Please design the housing that lines up a strain wave gear set with its output bearing, in a robot's shoulder. All z values run along the joint's axis from the circular spline's outer face, negative toward the output.

- Circular spline: 70 mm across, z = -7.5 to 0, twelve 3.5 mm holes on 62 mm. Screws come through it and the cap outside it. The cap has a 70 mm spigot from z = 0 to 5.
- Flexspline: 50.8 mm across, turning inside, in grease.
- Output bearing: crossed roller, 40 x 65 x 10, z = -41 to -31, with a split outer ring that must be pressed shut.
- Bearing cup: holds that ring from the output side, in a 65 mm H7 bore that runs on past it to z = -29, with an M68 x 1 inner thread from z = -27 to -21.5; 72.6 mm across.
- Arm cheek, aluminium: 73 mm bore, z = -1 to 5.
- Turret: 75 mm well around everything further in.

The gear peaks at 82 N m, which the cap passes to the cheek. The bearing carries its share of 115 N of arm weight. 600 a year.

Spline and output bearing must share one axis, so this is a turned ring. The bearing's pilot, the thread and the fit in the cheek are cut in one chucking; the spline's seat follows in soft jaws bored to fit. I use 6061, which expands like the aluminium cheek.

From the output end, a 65 mm h7 nose enters the bearing cup and presses the split ring shut. The M68 x 1 thread follows, with a 2 mm relief behind it. The body is 72.6 mm across inside the well, and 72.98 where it fits the cheek.

Inside, 52.5 mm leaves 0.85 mm around the flexspline. A 70 mm counterbore takes both the circular spline and the cap's spigot, so the three centre each other. A small step at the spline's inner face holds an O-ring against grease.

Twelve blind M3 threads, 9.8 mm deep, clamp the stack. They are blind so that grease can't creep along the screws.

The model, in build123d:

```python
"""Reducer housing. It centres circular spline and cap in the cheek; its nose presses the split ring of the output bearing shut."""

import math
from collections import namedtuple
from build123d import *

CROSSED_ROLLER = (40, 65, 10)
CupSet = namedtuple("CupSet", "od width pcd n hole teeth depth boss boss_h bore boss_pcd")
CUP_20 = CupSet(70, 7.5, 62, 12, 3.5, 50.8, 28.8, 32, 4.3, 16, 24)  # the shoulder's component set, 40 N m, peak 82; the housed unit of that rating is wider than the arm
PITCHES = {2.5: 0.45, 3: 0.5, 4: 0.7, 5: 0.8, 8: 1.25, 10: 1.5}
POCKET_Y = 73
MOUTH_Y = 68
Mount = namedtuple("Mount", "bore well length out raised out_pcd out_screw out_n pcd n cap_pcd cap_n")
SHOULDER_MOUNT = Mount(73, 75, 41, 48, 2.5, 32, 5, 8, CUP_20.pcd, CUP_20.n, 79, 16)
SEAL_GROOVE = (1.4, 0.8)  # for 1 mm O-rings that stand still or slide


def outline(points, plane=Plane.XY):
    """A polygon; a third number rounds that corner."""
    with BuildSketch(plane) as sketch:
        with BuildLine():
            Polyline([p[:2] for p in points], close=True)
        make_face()
        for p in points:
            if len(p) > 2:
                fillet(sketch.vertices().sort_by_distance((*p[:2], 0))[0], p[2])
    return sketch.sketch


def polar(r, angle, about=(0, 0)):
    return about[0] + r * math.cos(math.radians(angle)), about[1] + r * math.sin(math.radians(angle))


def ring(pcd, n, start=0, about=(0, 0)):
    return [polar(pcd / 2, start + k * 360 / n, about) for k in range(n)]


def corners(w, h, about=(0, 0)):
    return [(about[0] + i * w / 2, about[1] + j * h / 2) for i, j in ((-1, -1), (1, -1), (1, 1), (-1, 1))]


def broken(profile):
    """A turned profile of (diameter, z); a third number chamfers that corner, or rounds it if it is negative. Gives (radius, z)."""
    points, out = [Vector(p[0] / 2, p[1]) for p in profile], []
    for k, p in enumerate(profile):
        near = (points[k - 1], points[(k + 1) % len(points)])
        if len(p) > 2 and p[2] > 0:
            out += [tuple(points[k] + (q - points[k]).normalized() * p[2])[:2] for q in near]
        else:
            out.append((p[0] / 2, p[1], *[-r for r in p[2:]]))
    return out


def turned(profile, grooves=()):
    """Revolves a profile about z, and cuts grooves of (diameter, root diameter, middle, width)."""
    revolve(outline(broken(profile), Plane.XZ), Axis.Z)
    for d, root, z, width in grooves:
        revolve(outline(corners(abs(d - root), width, (d / 2, z)), Plane.XZ), Axis.Z, mode=Mode.SUBTRACT)


Holes = namedtuple("Holes", "places d depth blind tap tap_depth bore sink ream", defaults=(False, 0, 0, None, 0, False))


def on_top(z, points):
    return [Pos(x, y, z) for x, y in points]


def tapped(places, m, depth, blind=False):
    return Holes(places, round(m - PITCHES[m], 2), depth + 3 * PITCHES[m] * blind, blind, m, depth)


def drill(*patterns):
    """Cuts each pattern: counterbore or countersink, thread at its major diameter, bore and drill point."""
    for h in patterns:
        mouth = (h.tap or h.d) / 2
        steps = [(h.bore[0] / 2, 0), (h.bore[0] / 2, h.bore[1]), (mouth, h.bore[1])] if h.bore else [(h.sink / 2, 0), (mouth, h.sink / 2 - mouth)] if h.sink else [(mouth, 0)]
        steps += [(mouth, h.tap_depth), (h.d / 2, h.tap_depth), (h.d / 2, h.depth)] if h.tap and h.blind else [(mouth, h.depth)]
        with BuildPart(mode=Mode.PRIVATE) as cutter:
            revolve(outline([(r, -z) for r, z in [(0, 0), *steps, (0, h.depth + 0.3 * h.d * h.blind)]], Plane.XZ), Axis.Z)
        with Locations(*h.places):
            add(cutter.part, mode=Mode.SUBTRACT)


CAP_FLANGE_Z = POCKET_Y - MOUTH_Y
CUP_ROOM = 52.5
SPLINE_SEAL = 56
OUTPUT_Z = -SHOULDER_MOUNT.length
ROLLER_TOP = OUTPUT_Z + CROSSED_ROLLER[2]
CUP_THREAD, CUP_THREAD_Z, THREAD_RELIEF = (68, 1), (-21.5, -27), 2
BEARING_CUP_D = 72.6
SPLINE_THREAD = 9.8
REDUCER_HOUSING = [(CUP_ROOM, ROLLER_TOP, 2), (CROSSED_ROLLER[1] - 0.02, ROLLER_TOP, 0.4), (CROSSED_ROLLER[1] - 0.02, CUP_THREAD_Z[1]), (CUP_THREAD[0], CUP_THREAD_Z[1], 0.8),
                   (CUP_THREAD[0], CUP_THREAD_Z[0] + THREAD_RELIEF), (BEARING_CUP_D, CUP_THREAD_Z[0] + THREAD_RELIEF, 0.5), (BEARING_CUP_D, -5), (SHOULDER_MOUNT.bore - 0.02, -4), (SHOULDER_MOUNT.bore - 0.02, CAP_FLANGE_Z - 0.5, 0.2),
                   (CUP_20.od, CAP_FLANGE_Z - 0.5, 0.4), (CUP_20.od, -CUP_20.width), (SPLINE_SEAL, -CUP_20.width), (SPLINE_SEAL, -CUP_20.width - SEAL_GROOVE[1]), (CUP_ROOM, -CUP_20.width - SEAL_GROOVE[1])]
HOUSING_RELIEF = (SHOULDER_MOUNT.bore, CUP_THREAD[0] - 1.6, CUP_THREAD_Z[0] + THREAD_RELIEF / 2, THREAD_RELIEF)
HOUSING_HOLES = {"circular spline": tapped(on_top(-CUP_20.width, ring(CUP_20.pcd, CUP_20.n)), 3, SPLINE_THREAD, blind=True)}

with BuildPart() as housing:
    turned(REDUCER_HOUSING, [HOUSING_RELIEF])
    drill(*HOUSING_HOLES.values())

result = housing.part
```
